A survey submarine's tail is a cone made in two lengths. A fixed fin is wanted under it, to steady the heading. Datum: the seam between the two lengths, on the tail's axis.

- Cone radius: 82 mm at the seam, 109 mm at 151 mm ahead of it, 68.5 mm at 67 mm behind it.
- Two round posts of printed PA12, 9 mm across with a 2.8 mm bore 11.5 mm deep, point straight down. Their flat ends lie 90 mm below the axis at 25 mm ahead of the seam, and 85 mm below at 13 mm behind it.
- Stay within 130 mm of the axis, so that the hull ahead shields the fin, and end no more than 60 mm behind the seam, where the propeller's duct swings.
- A handler may press 250 N sideways on its lower edge.
- Sea water; removable from outside. One per vehicle, 12 a year.

The fin has to fit a cone that changes slope at the seam. Printing in PA12 gives that foot directly: the top is cut to the cone with 0.3 mm to spare. The fin is 16 mm thick and about 117 mm long. Its lower edge runs about 100 mm below the axis, so it grows from some 4 mm deep at the front to some 22 mm at the back, well inside the hull's shadow. Edges are rounded 3 mm. The fin starts 70 mm ahead of the seam. Begun at 95 mm, its front would run out to a feather edge, under 1 mm thick for its first 4 mm, which prints ragged and chips; at 70 mm it ends in a blunt step of about 1.4 mm, with the rounding below it.

Sockets of 9.6 mm take the posts and leave 3.2 mm of wall on each side. The screws, 3.5 × 13 thread-forming, go up through 7.4 mm wells and clamp a 3 mm floor on each post. A 250 N push on the lower edge, about 18 mm below the cone, makes 4.5 N·m. The foot stands 0.3 mm off the cone, so the fin rocks on the posts' 9 mm ends. Across half of that, 4.5 mm, it is some 500 N in each screw. Of the 10 mm of screw in the post some 7 mm is full thread; sheared at 3.5 mm across and 25 MPa, the PA12 holds about 1900 N. The small area is a trade: it survives the deck but steadies the vehicle only a little.

The part in CadQuery (millimetres):

```python
"""Keel fin. x runs aft and z is up from the tail's axis; the brief's datum, the seam, lies at x = 1695."""

import cadquery as cq

BAY_END = 1544
CONE_SEAM = 1695
GAP = 0.3
TAPPING_CLEAR = 3.9
CONE_R = 109
SEAM_R = 82
CONE_CORNER = (1762, 68.5)
POST_D, POST_DEPTH, WELL_D, FLOOR = 9, 11.5, 7.4, 3
KEEL_POSTS = [(1670, 90), (1708, 85)]  # x and distance below the axis


def screw_well(x, r):
    """What a piece loses where it is screwed down on a post."""
    seat = cq.Workplane("XY", origin=(x, 0, -r))
    post = seat.circle(POST_D / 2 + GAP).extrude(POST_DEPTH)
    screw = seat.circle(TAPPING_CLEAR / 2).extrude(-FLOOR)
    head = seat.workplane(offset=-FLOOR).circle(WELL_D / 2).extrude(FLOOR - 60)
    return post.union(screw).union(head)


def tail_envelope():
    """The room that the cones take, with a joint's gap round it."""
    profile = [(BAY_END + GAP, CONE_R), (CONE_SEAM, SEAM_R), CONE_CORNER]
    return (
        cq.Workplane("XY")
        .polyline([(BAY_END + GAP, 0), *((x, r + GAP) for x, r in profile), (CONE_CORNER[0], 0)])
        .close()
        .revolve(360, (0, 0, 0), (1, 0, 0))
    )


def tail_fin(plan, posts, edge):
    """A fin from the body that holds its outer shape: it is cut to the cones and screwed to two posts."""
    fin = plan.edges().fillet(edge).cut(tail_envelope())
    for x, r in posts:
        fin = fin.cut(screw_well(x, r))
    return fin


# The front starts where the fin is 4 mm deep: the rounding then leaves a blunt step, not a feather edge
side = [(1625, -60), (1625, -99), (1640, -100), (1718, -100), (1742, -76), (1742, -60)]
plan = cq.Workplane("XZ").polyline(side).close().extrude(8, both=True)

result = tail_fin(plan, KEEL_POSTS, 3)
```
